- Lid of a sewer crawler's gas-filled body; it also carries the camera lift. 150 a year.
- Datum: x on the centre plane, y on the middle axle (rear positive), z on the body's top face.
- Body: opening 54 x 259, corners R6.5, y -88 to 171. M3 threads at x ±36.5, y -92, -40, 12, 54, 105, 168, and at (0, -96). Room: x ±43.5, y -102 to 180. The tail block stands on the body's rear face at y 180, x ±16, up to z 7.
- Lift housing: 32 wide, y 79 to 149 (60 to 154.5 with its bearing block and end cover), underside at z 1, M3 threads at x ±8.5, y 91 and 132; lead slot 15 x 5.5 at y 141.5. An O-ring in its underside, 26.4 x 64.3, seals round threads and slot.
- Lift nut: 21.8 wide, 33.6 over the heads of its link pins (9 mm across, at z 10), runs from y -74 to 49, underside at z 1.2. Switches inside the body sense its magnet.
- Screw block: foot 29 x 12 at y -80, z 10; M3 screws at x ±10.5, y -81.
- M12 x 1.5 gland at (0, 165.5); M5 valve at (-19, 165.5); two M4 eye bolts in the rear edge, x ±29.5.
- 1.3 bar inside; sewage outside.

The lid has to be gas-tight and still let the lift sit almost on the body. I mill it from 6061 flat bar in three set-ups and anodise it. The plate is 10 mm thick, which puts the screw block at its height. A recess 35 mm wide and 9 mm deep takes the housing with 1.5 mm a side and gives the nut its run. The nut's pin heads set its width: in 34 mm they would have 0.2 mm a side, and the lift's M3 screws have as much play in their holes. In 35 mm they have 0.7 mm.

Under the recess 4 mm remain, including a 3 mm spigot that locates the lid in the opening. At 1.3 bar the lid bends between its two rows of screws, 73 mm apart, and most in that floor. The gas acts on the 60.6 mm inside the O-ring, so each mm of length sees up to 0.13 x 60.6 / 2 x (36.5 - 60.6 / 4) = 84 N mm, or 6 x 84 / 4² = 31.5 MPa; 6061-T6 yields at 240 MPa. Aluminium also lets the switches sense the magnet through it.

The O-ring groove runs just outside the opening. The gas lifts the 60.6 x 265.6 mm inside it with 2.1 kN, or 160 N for each of the 13 screws, whose heads are sunk 2.7 mm. The eye bolts enter the rear edge at mid-thickness. That edge ends at y 179.5, 0.5 mm short of the tail block; at y 180 it would lie hard against it, with no gap for tolerances.

The model, in build123d:

```python
"""Deck. Here z runs from the axles' height: the body's top face, the brief's datum, lies at z = 25."""

from typing import NamedTuple
from build123d import *

UP = (0, 0, 1)
DOWN = (0, 0, -1)
REAR = (0, 1, 0)
SIDES = (1, -1)  # left, right
LEAD_IN = 0.4
SLIP = 0.05  # the spigot is twice this much smaller, a side, than the body's opening
PITCH = {1.6: 0.35, 2: 0.4, 2.5: 0.45, 3: 0.5, 4: 0.7, 5: 0.8, 6: 1, 12: 1.75}
CLEARANCE = {1.6: 1.8, 2: 2.2, 2.5: 2.9, 3: 3.4, 4: 4.5, 5: 5.5}
CAP_HEAD = {1.6: (3, 1.5), 2: (3.8, 1.5), 2.5: (4.5, 2), 3: (5.5, 2.5), 4: (7, 3), 5: (8.5, 4)}  # ISO 4762: head, key
GROOVE = {1: (1.5, 0.78), 1.5: (2, 1.15)}  # width and depth of the groove for each O-ring cord
GLAND_D = 12
GLAND_PITCH = 1.5
GLAND_THREAD = 5
VALVE_D = 5
EYE_D, EYE_SHANK = 4, 14
TAIL_Y = 180
DECK_REAR = TAIL_Y - 0.5  # clear of the tail block
BODY_TOP = 25
CORNER_R = 5.5
BAY_HALF = 27
BAY_FRONT = -88
BAY_REAR = 171
BAY_R = 6.5
DECK_FRONT, DECK_HALF, DECK_TOP, DECK_EDGE, DECK_R = -101, 41.5, 35, 1.5, 4
DECK_BELLY = 22
RECESS_HALF, RECESS_FRONT, RECESS_REAR, RECESS_FLOOR = 17.5, -74, 156.5, 26  # 0.7 a side for the nut's pin heads
DECK_SCREWS_AT = [(s * 36.5, y) for s in SIDES for y in (-92, -40, 12, 54, 105, 168)] + [(0, -96)]
DECK_EYE_X, DECK_EYE_Z = 29.5, 30
DECK_GLAND_Y, DECK_VALVE_X, DECK_WAY_D = 165.5, -19, 9
HOUSING_Y = 79
LIFT_WAY_Y = 62.5
LIFT_WAY = (15, 5.5)
SCREW_BLOCK_L = 12


class Holes(NamedTuple):
    """Like holes whose mouths lie at the points `at` and face `out`. Threads are drawn at their major diameter."""

    name: str
    out: tuple
    at: list
    d: float
    depth: float
    kind: str = "drilled"  # or reamed, bored, milled, tapped
    through: bool = False
    flat: bool = False  # the floor is too thin for a drill's point
    pitch: float = 0
    thread: float = 0
    head_d: float = 0
    head_depth: float = 0
    sink: float = 0  # diameter of a countersink or lead-in

    @property
    def core(self):
        return round((self.d - self.pitch) * 20) / 20 if self.pitch else self.d


def tapped(name, d, grip, out, at, pitch=None, through=False, flat=False):
    """grip: how far the screw goes in, or the wall of a through hole."""
    pitch = pitch or PITCH[d]
    thread = grip if through else round(grip + 1.5 * pitch + 0.05, 1)
    return Holes(name, out, at, d, thread if through else round(thread + 1.5 * pitch + 0.1, 1), "tapped", through, flat, pitch, thread)


def passing(name, screw, wall, out, at, seat=0):
    """Clearance holes, counterbored to the depth `seat` for a cap screw."""
    return Holes(name, out, at, CLEARANCE[screw], wall, through=True, head_d=CAP_HEAD[screw][0] + 0.4 if seat else 0, head_depth=seat)


def drill(*groups):
    """Cuts the holes from the part that is being built."""
    for h in groups:
        rim = [(h.head_d, 0), (h.head_d, -h.head_depth), (h.d, -h.head_depth)] if h.head_d else [(h.sink, 0), (h.d, (h.d - h.sink) / 2)] if h.sink else [(h.d, 0)]
        core = [(h.d, -h.thread), (h.core, -h.thread), (h.core, -h.depth)] if h.pitch and not h.through else [(h.d, -h.depth)]
        tool = Solid.revolve(section((0, 0), *rim, *core, (0, -h.depth)).face(), 360, Axis.Z)
        with Locations(*[Plane(p, z_dir=h.out) for p in h.at]):
            add(tool, mode=Mode.SUBTRACT)


def section(*points):
    """Half section of a round piece about Z, from (diameter, z) points."""
    with BuildSketch(Plane.XZ) as half:
        Polygon(*[(d / 2, z) for d, z in points], align=None)
    return half.sketch


def panel(x0, x1, y0, y1, r=0):
    with BuildSketch() as plan:
        with Locations(((x0 + x1) / 2, (y0 + y1) / 2)):
            RectangleRounded(x1 - x0, y1 - y0, r) if r else Rectangle(x1 - x0, y1 - y0)
    return plan.sketch


def grown(plan, by):
    return Face(plan.face().outer_wire().offset_2d(by))


def groove(line, cord):
    """The groove for an O-ring whose cord lies along the outline of `line`."""
    return Face(grown(line, GROOVE[cord][0] / 2).outer_wire(), [grown(line, -GROOVE[cord][0] / 2).outer_wire()])


def bay(by=0):
    return panel(-BAY_HALF - by, BAY_HALF + by, BAY_FRONT - by, BAY_REAR + by, BAY_R + by)


HOUSING_FEET_AT = [(s * 8.5, y) for s in SIDES for y in (12, 53)]
SCREW_BLOCK_Y, SCREW_BLOCK_SCREWS_AT = RECESS_FRONT - SCREW_BLOCK_L / 2, [(-10.5, -1), (10.5, -1)]
DECK_GLAND_HOLE = tapped("gland", GLAND_D, GLAND_THREAD, UP, [(0, DECK_GLAND_Y, DECK_TOP)], GLAND_PITCH, flat=True)
DECK_HOLES = [
    passing("deck screws", 3, DECK_TOP - BODY_TOP, UP, [(x, y, DECK_TOP) for x, y in DECK_SCREWS_AT], seat=2.7),
    passing("lift housing screws", 3, RECESS_FLOOR - DECK_BELLY, DOWN, [(x, HOUSING_Y + y, DECK_BELLY) for x, y in HOUSING_FEET_AT]),
    tapped("screw block", 3, 4.5, UP, [(x, SCREW_BLOCK_Y + y, DECK_TOP) for x, y in SCREW_BLOCK_SCREWS_AT]),
    DECK_GLAND_HOLE,
    Holes("lift cable", UP, [(0, DECK_GLAND_Y, DECK_TOP - DECK_GLAND_HOLE.depth)], DECK_WAY_D, DECK_TOP - DECK_GLAND_HOLE.depth - DECK_BELLY, through=True),
    tapped("gas valve", VALVE_D, DECK_TOP - DECK_BELLY, UP, [(DECK_VALVE_X, DECK_GLAND_Y, DECK_TOP)], through=True),
]
DECK_EYE_HOLES = [tapped("eye bolts", EYE_D, EYE_SHANK, REAR, [(s * DECK_EYE_X, DECK_REAR, DECK_EYE_Z) for s in SIDES])]


def deck_cord():
    return bay(3.3)


def deck_outline():
    return panel(-DECK_HALF, DECK_HALF, DECK_FRONT, DECK_REAR, DECK_R)


def deck_belly():
    return bay(-2 * SLIP)


def deck_recess():
    return panel(-RECESS_HALF, RECESS_HALF, RECESS_FRONT, RECESS_REAR, CORNER_R)


def lift_way(y=0):
    """The lift motor's plug passes this slot."""
    with BuildSketch() as plan:
        with Locations((0, y + LIFT_WAY_Y)):
            SlotOverall(*LIFT_WAY)
    return plan.sketch


with BuildPart() as deck:
    extrude(Plane.XY.offset(BODY_TOP) * deck_outline(), amount=DECK_TOP - BODY_TOP)
    chamfer(deck.edges().group_by(Axis.Z)[-1], DECK_EDGE)
    extrude(Plane.XY.offset(BODY_TOP) * deck_belly(), amount=DECK_BELLY - BODY_TOP)
    chamfer(deck.edges().group_by(Axis.Z)[0], LEAD_IN)
    extrude(Plane.XY.offset(BODY_TOP) * groove(deck_cord(), 1.5), amount=GROOVE[1.5][1], dir=UP, mode=Mode.SUBTRACT)
    extrude(Plane.XY.offset(DECK_TOP) * deck_recess(), amount=RECESS_FLOOR - DECK_TOP, mode=Mode.SUBTRACT)
    extrude(Plane.XY.offset(DECK_BELLY) * lift_way(HOUSING_Y), amount=RECESS_FLOOR - DECK_BELLY, mode=Mode.SUBTRACT)
    drill(*DECK_HOLES, *DECK_EYE_HOLES)

result = deck.part
```
